This housing holds a small motor that spins a spray disc, and leads liquid onto that disc. Datum: its top rim, z up.

- Above: a cap, 38 mm outside, whose 32.9 mm spigot reaches 7 mm in. Two M3 screws enter it sideways at z = −3.5, along ±y.
- Motor: 28 mm diameter, 22 long, its lower face at z = −30, with M3 threads 4 mm deep at y = ±9.5. Its 4 mm spindle points down.
- Disc: 70 mm across, top face at z = −50, 10,000 rpm.
- Shaft seal: 4 × 10 × 4 mm, to keep liquid from the motor.
- Supply: 0.3 L/min through an M5 elbow on the −x side. The liquid must land on the disc within 5 mm of the spindle.

Seals wear, and a leak must not drown the motor. Water-based spray mix, daily washing. 240 a year.

One turning sets the motor's floor square to the seal's axis, which matters at 10,000 rpm. The bore leaves 2.5 mm round the motor, so the fitter centres the spindle in the seal before tightening the motor's screws. The barrel is 6061, 38 mm outside and 48 mm long, so it ends 2 mm above the disc. Anodising protects it from the mix, and the metal carries off the motor's heat.

The 33 mm bore is 30 mm deep, and the motor stands on its floor. That floor is 18 mm thick and does the rest. The seal sits in it from the motor side. Below the seal a 10 mm chamber, 9 mm deep and open downwards, surrounds the spindle, and the M5 inlet enters it from the side. The liquid falls out close to the spindle, with no turning hose joint.

If the seal leaks, two 2 mm weep holes drain the space behind it and the motor's well. The motor's screws sit in 13 mm deep counterbores from below, which leave 5 mm of floor to clamp.

The part in OpenSCAD (millimetres):

```openscad
// Atomizer barrel.

$fn = 96;

PITCH_M5 = 0.8;
CLEAR_M3 = 3.4;
EDGE = 0.5;  // lead-in chamfer
BARREL_D = 38;
BARREL_L = 48;
BARREL_BORE = 33;
BARREL_DEEP = 30;
CAP_SCREW_AT = -3.5;
FEED_D = 10;
FEED_DEEP = 9;
FEED_Z = -42.5;
FEED_SPOT = [10, 18];
SPINDLE_WAY = 5;
LIP_SEAL_D = 10;
LIP_SEAL_Z = -37;
WEEP_D = 2;
WEEPS = [[1, -31.8], [-1, -28.8]];  // side and height: one drains the room behind the seal, one the motor's well
SPINNER_SCREWS = [[0, -9.5], [0, 9.5]];
SPINNER_SEAT = [6, 13];
BARREL_OUT = [
    [BARREL_D / 2 - EDGE, -BARREL_L],
    [BARREL_D / 2, EDGE - BARREL_L],
    [BARREL_D / 2, 0]
];
BARREL_IN = [
    [BARREL_BORE / 2 + EDGE, 0],
    [BARREL_BORE / 2, -EDGE],
    [BARREL_BORE / 2, -BARREL_DEEP],
    [LIP_SEAL_D / 2 + EDGE, -BARREL_DEEP],
    [LIP_SEAL_D / 2, -BARREL_DEEP - EDGE],
    [LIP_SEAL_D / 2, LIP_SEAL_Z],
    [SPINDLE_WAY / 2, LIP_SEAL_Z],
    [SPINDLE_WAY / 2, FEED_DEEP - BARREL_L],
    [FEED_D / 2, FEED_DEEP - BARREL_L],
    [FEED_D / 2, -BARREL_L]
];
eps = 0.01;

module spinner_screw() {
    translate([0, 0, -eps]) {
        cylinder(d = CLEAR_M3, h = BARREL_L - BARREL_DEEP + 2 * eps);
        cylinder(d = SPINNER_SEAT[0], h = SPINNER_SEAT[1] + eps);
    }
}

// M5 inlet to the feed chamber
module feed_inlet() {
    cylinder(d = FEED_SPOT[0], h = 5);
    translate([0, 0, -7])
        cylinder(d = 5, h = 7 + eps);
    translate([0, 0, -FEED_SPOT[1]])
        cylinder(d = 5 - PITCH_M5, h = FEED_SPOT[1] + eps);
}

module barrel() {
    difference() {
        rotate_extrude()
            polygon(concat(BARREL_OUT, BARREL_IN));

        translate([0, 0, CAP_SCREW_AT])
            rotate([90, 0, 0])
                cylinder(d = CLEAR_M3, h = BARREL_D + 2, center = true);

        for (at = SPINNER_SCREWS)
            translate([at[0], at[1], -BARREL_L])
                spinner_screw();

        translate([-FEED_SPOT[1], 0, FEED_Z])
            rotate([0, -90, 0])
                feed_inlet();

        for (weep = WEEPS)
            translate([0, 0, weep[1]])
                rotate([0, 90 * weep[0], 0])
                    cylinder(d = WEEP_D, h = BARREL_D);
    }
}

barrel();
```
